This is the level bar across the nose of an amphibious vehicle, which people push against to launch it.

Datum: the vehicle's centre plane and the front ends of its two upper rails.
- Rails: 425 mm to each side, 39 × 39 mm inside, open in front. The bar's ends lie on their floors.
- One M8 screw a side comes up from below, 20 mm behind the rail's end, into a tapped plug of 26.6 mm diameter inside the bar.
- Two upright 32 mm struts stand 160 mm to each side, with their axes 445 mm ahead of the rail ends. The bar is welded against their rear sides.
- Accessories clip onto 32 mm tube.
- Push: 600 N anywhere along the front.
- Wet; 200 a year.

Accessories fix the outside at 32 mm, and the plugs want a bore of 27, so the tube is 32 × 2.5. Treated as a beam on the two rails, it sees most at mid-span: 600 × 850 / 4 = 127,500 N·mm. Over 1,587 mm³ that is 80 MPa, below the 115 of welded 6061. It is a push bar, not crash protection.

One tube with four bends replaces a welded corner at each side. The bends have a radius of 100 mm, about three diameters, and the tube is bent soft and then aged. The front runs straight for 201 mm to each side, past the struts' outer edges at 176, so both welds lie on straight tube.

Each end reaches 53 mm into its rail. A 9 mm hole underneath lets the screw through to the plug.

CAD program (FreeCAD, mm):

```python
"""Bumper bow. The origin is the middle of its right-hand end, 425 from the vehicle's centre plane and 53 behind the rails' front ends; +y is forward, +z up."""

import math
import FreeCAD as App
import Part
from FreeCAD import Vector

Y, Z = Vector(0, 1, 0), Vector(0, 0, 1)
SIDES = (-1, 1)
RAIL_X, RAIL_W, BEAM_WALL = 425, 45, 3
DECK = 1080
NOSE_SPAN = (607.5, 1265)
BOW_REACH = 53
BOW_SCREW = 20
TUBE_D = 32
TUBE_WALL = 2.5
BEND_R = 100
BUMPER_Y = 1678
BOW_SEAT = (NOSE_SPAN[1], DECK - RAIL_W, BEAM_WALL)  # the rail's end, underside and wall
BOW_END = Vector(RAIL_X, BOW_SEAT[0] - BOW_REACH, BOW_SEAT[1] + BOW_SEAT[2] + TUBE_D / 2)


def both_sides(half):
    return [*half, *[(-x, y, z) for x, y, z in reversed(half)]]


def rounded_path(points, radii):
    """Straights and arcs through points, with a radius at each corner."""
    edges = []
    start = points[0]
    for a, b, c, r in zip(points, points[1:], points[2:], radii):
        u, v = (a - b).normalize(), (c - b).normalize()
        half = u.getAngle(v) / 2
        first = b + u * (r / math.tan(half))
        middle = b + (u + v).normalize() * (r / math.sin(half) - r)
        last = b + v * (r / math.tan(half))
        edges += [Part.LineSegment(start, first).toShape(), Part.Arc(first, middle, last).toShape()]
        start = last
    edges.append(Part.LineSegment(start, points[-1]).toShape())
    return Part.Wire(edges)


# A level nose bow; the screws into its plugs come from below.
corners = [(RAIL_X, BOW_END.y, BOW_END.z), (RAIL_X, 1420, BOW_END.z), (255, BUMPER_Y, BOW_END.z)]
points = [Vector(*p) - BOW_END for p in both_sides(corners)]
path = rounded_path(points, (BEND_R,) * (len(points) - 2))

outer, inner = [
    path.makePipeShell([Part.Wire([Part.makeCircle(r, Vector(0, 0, 0), Y)])], True, False)
    for r in (TUBE_D / 2, TUBE_D / 2 - TUBE_WALL)
]
holes = [
    Part.makeCylinder(9 / 2, 8, Vector(s * RAIL_X, BOW_END.y + BOW_REACH - BOW_SCREW, BOW_END.z - TUBE_D / 2) - BOW_END, Z)
    for s in SIDES
]

result = outer.cut(inner).cut(holes)
Part.show(result)
```
